Two wooden gears, one on each side of an automaton's frame, must turn as one. Please design the axle that joins them.

Measure from the middle of the 7 mm frame arm. An acetal bush runs from -3.9 to +5.0 mm, with a bore reamed to 4.5 mm that closes by 0.04 to 0.1 mm. The gears are 4 mm thick, with inner faces at -6 and +6 mm. Each has a 3.05 mm square hole with 0.8 mm corner radii. On the minus side an acetal spacer, 1.95 mm thick with a 3.65 mm bore, sits between the axle's journal and the gear. On the plus side nothing but the axle locates the gear, and the crank disc sweeps past at 10.95 mm.

The axle passes up to 20 N mm at 30 rpm, dry, with 0.2 to 0.4 mm of end play. We build 60 a year.

Everything on the minus side has to slide on over the axle's end, so only the plus side can have a fixed collar. It is 6 mm across and runs from 5.15 to 6 mm, where the gear stops on it.

The 4.35 mm journal runs from there to -4.05 mm. That is 9.2 mm in an 8.9 mm bush, so the end play is 0.3 mm. The spacer stops on the journal's end and the gear on the spacer, so gluing the gears cannot change the play.

Both ends are 3 mm squares with 0.8 mm corners. They measure 3.58 mm over the corners and pass through the spacer's 3.65 mm bore. The squares carry the torque, about 4 MPa in shear at 20 N mm, and the glue only holds the gears on. The ends finish flush with the gears at 10 mm, 0.95 mm clear of the disc.

It is turned from free-cutting brass, then the squares are milled. Their ends are chamfered 0.3 mm to enter the gears.

The model, in CadQuery:

```python
"""Intermediate axle. The origin is the middle; z points away from the collar."""

import cadquery as cq

RUN = 0.15  # brass journal in an acetal bush; pressing the bush in takes 0.04 to 0.1 of it
FLOAT = 0.15  # end float at each running face
LEAD = 0.3
CORNER_R = 0.8  # outside corners of the squares, the same as in the gears' holes
BORE_D = 4.5
JOURNAL_D = BORE_D - RUN
HEAD_D = 6
SQUARE = 3  # across the flats of the driving squares
GEAR_T = 4
SPINE_T = 7
SPINE_X = SPINE_T / 2
GEAR_X = 6  # inner faces of the wooden gears
IDLER_FLANGE_T = 1.5
COLLAR_X = SPINE_X + IDLER_FLANGE_T + FLOAT
BUSH_PROUD = 0.4  # the spacer runs on the bush, whatever the plywood swells
SPACER_X = SPINE_X + BUSH_PROUD + FLOAT

journal = (
    cq.Workplane("XY", origin=(0, 0, -COLLAR_X))
    .circle(JOURNAL_D / 2)
    .extrude(COLLAR_X + SPACER_X)
)
collar = (
    cq.Workplane("XY", origin=(0, 0, -GEAR_X))
    .circle(HEAD_D / 2)
    .extrude(GEAR_X - COLLAR_X)
)
squares = (
    cq.Workplane("XY")
    .box(SQUARE, SQUARE, 2 * (GEAR_X + GEAR_T))
    .edges("|Z")
    .fillet(CORNER_R)
    .faces("<Z or >Z")
    .edges()
    .chamfer(LEAD)
)

result = journal.union(collar).union(squares)
```
